This plate closes the body side of an exoskeleton's left hip drive and carries one end of the joint shaft. The datum is the hip axis; x forward, z up, in mm.

- Frame behind it: rear edge x -98.5, front edge x -12, top z 190. M3 threads at (-88, 178), (-17, 181), (-88, 140), (-16, 128), (-16, 85), (-78, -3); 5 mm dowels at (-89, 160), (-13.5, 50).
- Shaft: a 12 mm stub on the axis, 2.9 mm long to a shoulder level with the frame's face; a 23 mm cap clamps it.
- Stop pin: 8 mm, at (-3.3, 18.7).
- Pelvis arm outside: M6 screws at x -89, z 77, 96, 116; 6 mm dowels at z 86.5, 106.
- Links run 0.5 mm inside, loose on trunnions that travel along x -50, z 49 to 121. They must not slip off.

The shaft end brings 4.9 kN, the stop pin 2.2 kN. 25 a year.

The stub fixes the thickness at 3 mm: 0.1 mm more than its own length, so that the cap bears on the plate and not on the stub. There the shaft's 4.9 kN presses the hole with 4,900 / (12 × 2.9) = 141 MPa, and the stop pin makes 92 MPa in its own. 7075-T6 bears both.

Over the links such thickness is wasted. A recess 1.6 mm deep saves about 35 g and gives the links more air. Along the trunnions' path a land 5 mm wide stays at full height, from z 40.5 to 129.5. It lies 0.5 mm from the links and keeps them on.

The M3 screws are countersunk. The arm's screws and dowels pass through 6.6 mm holes, because the dowels locate in the frame. The outer edge has a 1.5 mm chamfer, since it lies beside the user's hip.

Sheet is taped to the mill's table. The recess comes first; holes, outline and chamfer then follow in one set-up, so that shaft, stop and dowels agree. The plate is anodised.

The model, in OpenSCAD:

```openscad
// Hip inner plate left.

$fn = 96;

FRAME_T = 30;
PLATE_T = 3;
PLATE_EDGE = 1.5;
// the plates are thinned inside, but for a land that keeps the links on their trunnions
RECESS = 1.6;
LAND_W = 5;
LAND_L = 84;
HALF = FRAME_T / 2;
OUTER = HALF + PLATE_T;
CLEAR_M3 = 3.4;
CLEAR_M6 = 6.6;
DOWEL_D = 5;
SHAFT_END_D = 12;
STOP_R = 19;
STOP_PIN_D = 8;
STOP_PIN_TIGHT = STOP_PIN_D - 0.02;  // reamed under size, where an m6 dowel must stay in
RAIL_BACK = 35.5;
POT_BACK = -38;
HIP_SCREW_X = -50;
HIP_TOP = 190;
HIP_BACK = -98.5;
HIP_STOP_ANGLE = 100;
HIP_STROKE_MID = 85;
HIP_PLATE_SCREWS = [[-88, 178], [-17, 181], [-88, 140], [-16, 128], [-16, 85], [-78, -3]];
HIP_DOWELS = [[-89, 160], [-13.5, 50]];
HIP_RECESS = [[-77, 10], [-44, 10], [-22, 40], [-22, 170], [-77, 170]];
PELVIS_BOLTS = [for (z = [77, 96, 116]) [-89, z]];
PELVIS_DOWELS = [for (z = [86.5, 106]) [-89, z]];

HIP_HEEL = HIP_SCREW_X - RAIL_BACK;
HIP_FACE = HIP_SCREW_X - POT_BACK;
HIP_OUTLINE = [
    [HIP_BACK, HIP_TOP], [HIP_BACK, 54, 6], [HIP_HEEL, 42, 8],
    [HIP_HEEL, -21, 16], [-2, -39, 14], [27, -4, 24], [6, 37, 20],
    [HIP_FACE, 58, 8], [HIP_FACE, HIP_TOP]
];

ARC_STEPS = 24;
eps = 0.01;

function polar(r, angle, about = [0, 0]) = about + r * [cos(angle), sin(angle)];
function unit(v) = v / norm(v);
function xy(p) = [p[0], p[1]];

// A corner of an anticlockwise outline: [point, bisector, half angle, 1 if convex or -1 if hollow]
function corner(points, k) =
    let (
        n = len(points),
        p = xy(points[k]),
        a = unit(xy(points[(k + n - 1) % n]) - p),
        b = unit(xy(points[(k + 1) % n]) - p)
    )
    [p, unit(a + b), acos(a * b) / 2, sign(b[0] * a[1] - b[1] * a[0])];

// Lines through points [x, y] or [x, y, corner radius].
function trace(points) = [
    for (k = [0 : len(points) - 1])
        let (c = corner(points, k), r = points[k][2])
        each len(points[k]) == 2 ? [c[0]] : [
            for (i = [0 : ARC_STEPS])
                polar(
                    r,
                    atan2(-c[1][1], -c[1][0]) + c[3] * (180 - 2 * c[2]) * (i / ARC_STEPS - 0.5),
                    c[0] + c[1] * r / sin(c[2])
                )
        ]
];

// The same outline, moved inwards by t.
function inset(points, t) = [
    for (k = [0 : len(points) - 1])
        let (c = corner(points, k), q = c[0] + c[1] * c[3] * t / sin(c[2]))
        len(points[k]) == 2 ? q : [q[0], q[1], points[k][2] - c[3] * t]
];

module slot(a, b, width) {
    hull()
        for (p = [a, b])
            translate(p) circle(d = width);
}

// A plate from HALF to OUTER, chamfered round its outer face.
module chamfered_plate(points) {
    wall = trace(points);
    top = trace(inset(points, PLATE_EDGE));
    n = len(wall);
    polyhedron(
        points = concat(
            [for (p = wall) [p[0], p[1], HALF]],
            [for (p = wall) [p[0], p[1], OUTER - PLATE_EDGE]],
            [for (p = top) [p[0], p[1], OUTER]]
        ),
        faces = concat(
            [[for (i = [0 : n - 1]) i]],
            [[for (i = [n - 1 : -1 : 0]) 2 * n + i]],
            [for (s = [0, n], i = [0 : n - 1]) [s + i, s + n + i, s + n + (i + 1) % n]],
            [for (s = [0, n], i = [0 : n - 1]) [s + i, s + n + (i + 1) % n, s + (i + 1) % n]]
        ),
        convexity = 6
    );
}

module bore(at, d) {
    translate([at[0], at[1], HALF - eps])
        cylinder(d = d, h = PLATE_T + 2 * eps);
}

module countersunk(at, m, clear) {
    head = 2.24 * m;
    sink = (head - clear) / 2;
    bore(at, clear);
    translate([at[0], at[1], OUTER - sink])
        cylinder(d1 = clear, d2 = head + 2 * eps, h = sink + eps);
}

module side_plate(points, recess, land, screws, holes) {
    difference() {
        chamfered_plate(points);
        translate([0, 0, HALF - eps])
            linear_extrude(RECESS + eps, convexity = 4)
                difference() {
                    polygon(trace([for (p = recess) [p[0], p[1], 8]]));
                    slot(land - [0, LAND_L / 2], land + [0, LAND_L / 2], LAND_W);
                }
        for (p = screws)
            countersunk(p, 3, CLEAR_M3);
        bore([0, 0], SHAFT_END_D);
        for (hole = holes)
            bore(hole[0], hole[1]);
    }
}

module hip_plate(holes) {
    side_plate(
        HIP_OUTLINE, HIP_RECESS, [HIP_SCREW_X, HIP_STROKE_MID], HIP_PLATE_SCREWS,
        concat(
            [[polar(STOP_R, HIP_STOP_ANGLE), STOP_PIN_TIGHT]],
            [for (p = HIP_DOWELS) [p, DOWEL_D]],
            holes
        )
    );
}

rotate([90, 0, 0])
    hip_plate([for (p = concat(PELVIS_BOLTS, PELVIS_DOWELS)) [p, CLEAR_M6]]);
```
